- Datum: back of the front panel, on the button's axis; z forwards.
- Panel: 2.3 mm thick with a 16 mm hole. It must stop the button's outward travel.
- Guide: a round cup behind the panel, bore 18.5 mm at z = 0, narrowing to 18.2 mm at a step at z = -14.3.
- Return spring: 15.6 mm outside diameter, 0.8 mm wire; its front end must sit at z = -8.2.
- Switch: 3.3 mm square stem, end at z = -8.7, travel 2.5 mm. It latches by itself and must not be joined to the button.
- Job: let a finger work the on/off switch of a rack fan panel; nearly flush, and always back at the same height.
- Load: a careless push of 50 N.
- Quantity: 3,000 a year.

The button is a stepped round part, so it is turned from aluminium bar and anodised black; 3,000 a year need no mould.

The barrel is 18 mm across and 11 mm long. It slides in the cup with 0.2 to 0.5 mm of play, and its shoulder stops against the panel around the 16 mm hole. The front is 15 mm across, which leaves 0.5 mm a side, so the cup guides it and not the panel's edge. It stands 1 mm proud, with a 0.6 mm chamfer.

A recess 16 mm wide and 2.8 mm deep seats the spring at z = -8.2. The same floor pushes the stem after 0.5 mm of free travel, so a latched or released switch never sets the button's height. The full stroke is 3 mm. The barrel then still has 0.3 mm to the cup's step, so the switch ends the travel and takes the push.

The part in CadQuery (millimetres):

```python
"""Button. z = 0 is the barrel's rear end, 11 mm behind the panel's back; z forwards."""

import cadquery as cq

FACE_T = 2.3
TRAY_H = 34.8
BUTTON_D = 15
BUTTON_PROUD = 1
RIM = 0.6  # chamfer on the front edge
BARREL_D, BARREL_L, BUTTON_GAP = 18, 11, 0.5  # the button behind the face, and its play over the switch's stem
SPRING_SEAT = 16
STANDOFF_L = 12
BOARD_T = 1.6
SWITCH_TOP = 12.5
FRONT_Z = TRAY_H + FACE_T
BOARD_TOP = STANDOFF_L + BOARD_T
BUTTON_Z = TRAY_H - BARREL_L
BUTTON_L = FRONT_Z + BUTTON_PROUD - BUTTON_Z
BUTTON_RECESS = BOARD_TOP + SWITCH_TOP + BUTTON_GAP - BUTTON_Z  # its floor pushes the stem

button = (
    cq.Workplane("XY")
    .circle(BARREL_D / 2)
    .extrude(BARREL_L)
    .faces("<Z")
    .edges()
    .chamfer(0.2)
    .faces(">Z")
    .workplane()
    .circle(BUTTON_D / 2)
    .extrude(BUTTON_L - BARREL_L)
    .faces(">Z")
    .edges()
    .chamfer(RIM)
    .faces("<Z")
    .workplane()
    .hole(SPRING_SEAT, BUTTON_RECESS)
)

result = button
```
